Between the rear cover and the housing of a servo drive, a seal must keep out water jets at up to 90 °C; 3,000 drives a year need one each. With x across and z up from the motor's axis, both faces reach to x ±35, z -35 and z 60.2, and the opening has its corners at x ±22.7, z -31.8; x ±22.7, z -22.7; x ±31.8, z -22.7; x ±31.8, z 42.2; x ±22.7, z 42.2; and x ±22.7, z 57, rounded by 2.5 to 5 mm. Metal pads 7 mm square, centred at x ±29.4 and z -29.4 and 48.9, hold the faces 0.8 mm apart.

A gap of 0.8 mm between metal faces needs something soft that follows small errors. Closed-cell EPDM foam, which bears water and 90 °C, is 1.2 mm thick and squeezed by a third there, and the pads stop it from being crushed.

The inner edge follows the opening. The band is 2.5 mm wide all round, about twice the foam's thickness: it ends 0.7 mm inside the faces' outer edges and 0.7 mm short of the pads, whose corners are rounded by 2 mm. Foam under a pad would hold the joint open, and die-cut foam laid by hand strays by about 0.5 mm. A 3.1 mm band, nearly all that the faces allow, would end only 0.1 mm short of the pads and could get under them; at 2.5 mm, 0.2 mm is still left after the foam has strayed. The path also passes inside the screws, so their holes lie on the wet side and need no seals.

The foam is cut in one piece on a steel-rule die, so there is no butt joint to leak. An adhesive back holds it to the cover while the drive is closed.

The model, in build123d:

```python
"""Cover gasket, drawn flat: x is across and y is the brief's z, both from the motor's axis; z is the thickness, from the cover towards the housing."""

from build123d import *

FRAME = 70
HALF = FRAME / 2
TOP_Z = 60.2
WALL = 3.2
GASKET = 1.2
GASKET_WIDE = 2.5  # ends 0.7 short of the pads, as foam laid by hand strays by 0.5
COVER_SCREW_X = 28.5
COVER_SCREW_Z = (-28.5, 48)
COVER_BOSS_R = 5.8


def both(half):
    """A whole outline from its right half."""
    return half + [(-x, *rest) for x, *rest in reversed(half)]


def outline(plane, corners, grow=0):
    """A sketch through corners (x, y) or (x, y, radius), grown all round."""
    with BuildSketch(plane) as sketch:
        Polygon(*[c[:2] for c in corners], align=None)
        for x, y, *radius in corners:
            if radius:
                fillet(sketch.vertices().sort_by_distance((x, y, 0))[0], radius[0])
        if grow:
            offset(amount=grow)
    return sketch.sketch


def bay_section(top_z=None):
    """The opening between drive housing and rear cover; it keeps clear of the cover's screws."""
    side, lobe = HALF - WALL, COVER_SCREW_X - COVER_BOSS_R
    low, high = COVER_SCREW_Z[0] + COVER_BOSS_R, COVER_SCREW_Z[1] - COVER_BOSS_R
    return both([(lobe, -side, 2.5), (lobe, low, 5), (side, low, 2.5), (side, high, 2.5), (lobe, high, 4), (lobe, top_z or TOP_Z - WALL, 2.5)])


with BuildPart() as gasket:
    extrude(outline(Plane.XY, bay_section(), GASKET_WIDE), GASKET)
    extrude(outline(Plane.XY, bay_section()), GASKET, mode=Mode.SUBTRACT)

result = gasket.part
```
